A small robot climbs window panes on two toothed rubber tracks, and both ends of each track run on this wheel: 200,000 a year. The track is 16 mm wide and has 46 teeth at 5 mm pitch, each 1.2 high, 2.65 wide at the root and 1.8 at the tip, with the pitch line 0.4 above the root. Its axles stand 60.5 mm apart and 20 mm off the glass. From the wheel's middle plane, a 6 mm square shaft comes in from one side and ends at 2.2 mm, a separate flange with its own 6 mm square closes the other side and ends at 1 mm, and a fixed 3 mm steel pin runs right through. Housing faces lie 9.7 mm to either side, except on the shaft's side of a driven wheel, where the shaft's 9 mm shoulder meets the wheel at 9.5 mm. The wheel turns at 32 rpm, in splashes of water, with 0.75 N m at most.

The track's length sets the tooth count. Of its 230 mm, 120 lie in two 60 mm straight runs, and 110 mm make 22 teeth. The extra 0.5 mm between the axles takes up play and tensions the track.

Acetal slides well when wet and moulds accurately. The grooves follow the track's tooth form with some play: at the track's middle about 0.2 mm on each side at the tooth's root, and 0.3 at its tip and at the bottom. Draft on the teeth is only 0.5 degrees. The outside diameter is true at the track's middle, while the grooves widen by 0.07 mm a side from the flange to there, and by as much again to the open side.

One 37 mm flange is moulded on; the other side stays open so that the wheel can enter the track. The flange clears the glass by 20 - 18.5 = 1.5 mm.

Square sockets from both sides leave a 3 mm web between them, with a 3.6 mm hole that stays off the pin. Between hub and rim the wheel is hollow, with six 1.1 mm spokes, which avoids thick sections that would sink and spoil the teeth.

The model, in build123d:

```python
"""Track wheel. Stands on its flange."""

import math
from build123d import *

DRAFT = 0.75
CUT = Mode.SUBTRACT
TRACK_PITCH, WHEEL_TEETH, TRACK_LAND, TOOTH_H, TOOTH_ROOT, TOOTH_TIP = 5, 22, 0.4, 1.2, 2.65, 1.8  # T5 teeth
PITCH_R = WHEEL_TEETH * TRACK_PITCH / (2 * math.pi)
WHEEL_HALF = 8.3
WHEEL_DRAFT = 0.5
FLANGE_T = 1.2
FLANGE_D = 37
SQUARE = 6
PIN_D = 3
DRIVE_END, COVER_END = 2.2, 1  # where the squares in a wheel end, from its middle


def rounded(x0, x1, y0, y1, r=0, grow=0):
    with BuildSketch() as plan:
        with Locations(((x0 + x1) / 2, (y0 + y1) / 2)):
            if r:
                RectangleRounded(x1 - x0 + 2 * grow, y1 - y0 + 2 * grow, r)
            else:
                Rectangle(x1 - x0 + 2 * grow, y1 - y0 + 2 * grow)
    return plan.sketch


def centred(x, length, width, r=0):
    return rounded(x - length / 2, x + length / 2, -width / 2, width / 2, r)


def raised(plan, z):
    return plan.moved(Location((0, 0, z)))


def pad(plan, z0, z1, draft=DRAFT, mode=Mode.ADD):
    return extrude(raised(plan, z0), amount=abs(z1 - z0), dir=(0, 0, 1 if z1 > z0 else -1), taper=draft, mode=mode)


def pocket(plan, z0, z1, draft=DRAFT):
    pad(plan, z0, z1, draft, CUT)


def post(spots, z0, z1, d, draft=DRAFT, mode=Mode.ADD):
    height = abs(z1 - z0)
    radii = (d / 2, d / 2 - height * math.tan(math.radians(draft)))
    with Locations(*[(x, y, (z0 + z1) / 2) for x, y in spots]):
        if draft:
            Cone(*(radii if z1 > z0 else radii[::-1]), height, mode=mode)
        else:
            Cylinder(d / 2, height, mode=mode)


def bore(spots, z0, z1, d, draft=0):
    post(spots, z0, z1, d, draft, CUT)


MIDDLE = [(0, 0)]


def tooth(depth, play=0):
    """A track tooth, or with play its groove: corners along the track and below the pitch line."""
    return [(-TOOTH_ROOT / 2 - play, depth), (-TOOTH_TIP / 2 - play, TRACK_LAND + TOOTH_H + play), (TOOTH_TIP / 2 + play, TRACK_LAND + TOOTH_H + play), (TOOTH_ROOT / 2 + play, depth)]


web = -WHEEL_HALF + 0.5
with BuildSketch() as teeth:
    Circle(PITCH_R - TRACK_LAND + WHEEL_HALF * math.tan(math.radians(WHEEL_DRAFT)))  # true to size at the track's middle
    with PolarLocations(PITCH_R, WHEEL_TEETH):
        Polygon(*[(-depth, s) for s, depth in tooth(0, 0.2)][::-1], align=None, mode=CUT)
with BuildSketch() as windows:
    Circle(PITCH_R - 3.4)
    Circle(5.6, mode=CUT)
    for turn in (0, 60, 120):
        Rectangle(FLANGE_D, 1.1, rotation=turn, mode=CUT)
with BuildPart() as wheel:
    post(MIDDLE, -WHEEL_HALF, -WHEEL_HALF - FLANGE_T, FLANGE_D, 0)
    pad(teeth.sketch, -WHEEL_HALF, WHEEL_HALF, WHEEL_DRAFT)
    pocket(windows.sketch, WHEEL_HALF, web)
    for mouth_z, floor_z in ((-WHEEL_HALF - FLANGE_T, 0.1 - DRIVE_END), (WHEEL_HALF, COVER_END - 0.1)):
        pocket(centred(0, SQUARE, SQUARE), mouth_z, floor_z, 0)
    bore(MIDDLE, -DRIVE_END, COVER_END, PIN_D + 0.6)

result = wheel.part
```
